- This part holds the setting of an M3 × 0.5 stop screw on small pliers, by bearing on the shank that the screw runs through.
- Seat: a flat 5 mm across, round the screw and square to it.
- Toward the handle the shank rises beside the seat. It is 2.1 mm above the seat at 6.2 mm from the screw's axis.
- Above the seat, the screw's head leaves 5.8 mm at the tightest setting. The part must also be able to run slack there.
- Tightened and released by bare fingers, many times a day.
- The screw's tip is pushed outward with up to 1,150 N; the shank's own thread can take that.
- Indoor use, with oil and damp hands. 3,000 a year.

Tightened on the shank, the nut pulls the screw outward. The tip load pushes the same way, so the play in the shank's thread is already taken up and the nut has only finger torque to carry. Free-cutting steel, 11SMnPb30, is strong enough without hardening and is quick to turn.

A 4.6 mm collar fits the 5 mm seat. It is 2.3 mm high, which lifts the disc 0.2 mm clear of the rising shank. The disc is 13 mm across for grip, 2.5 mm wide, with a straight knurl and chamfered rims. Together they stand 4.8 mm high and leave 1 mm of slack under the screw's head.

Seat, thread and knurl are cut in one chucking, so the seat is square to the thread and tightening doesn't tilt the screw. The nut is oiled against rust.

The model, in FreeCAD:

```python
"""Lock nut."""

import FreeCAD as App
import Part
from FreeCAD import Vector

THREAD_D = 3
KNOB_D, KNOB_T, KNOB_CHAMFER = 13, 2.5, 0.3
COLLAR_D, COLLAR_L = 4.6, 2.3
KNURLS, KNURL_D, KNURL_DEPTH = 56, 1, 0.14  # a rolled straight knurl, drawn with shallow round flutes


def knob():
    """A knurled disc on a collar, which stands on z = 0."""
    collar = Part.makeCylinder(COLLAR_D / 2, COLLAR_L)
    disc = Part.makeCylinder(KNOB_D / 2, KNOB_T, Vector(0, 0, COLLAR_L))
    rims = [e for e in disc.Edges if isinstance(e.Curve, Part.Circle)]
    disc = disc.makeChamfer(KNOB_CHAMFER, rims)
    flute = Part.makeCylinder(
        KNURL_D / 2, KNOB_T, Vector((KNOB_D + KNURL_D) / 2 - KNURL_DEPTH, 0, COLLAR_L)
    )
    flutes = [
        flute.rotated(Vector(0, 0, 0), Vector(0, 0, 1), i * 360 / KNURLS)
        for i in range(KNURLS)
    ]
    # neighbouring flutes overlap outside the disc, so each one is a tool of its own
    return collar.fuse(disc).removeSplitter().cut(flutes)


result = knob().cut(Part.makeCylinder(THREAD_D / 2, COLLAR_L + KNOB_T))
Part.show(result)
```
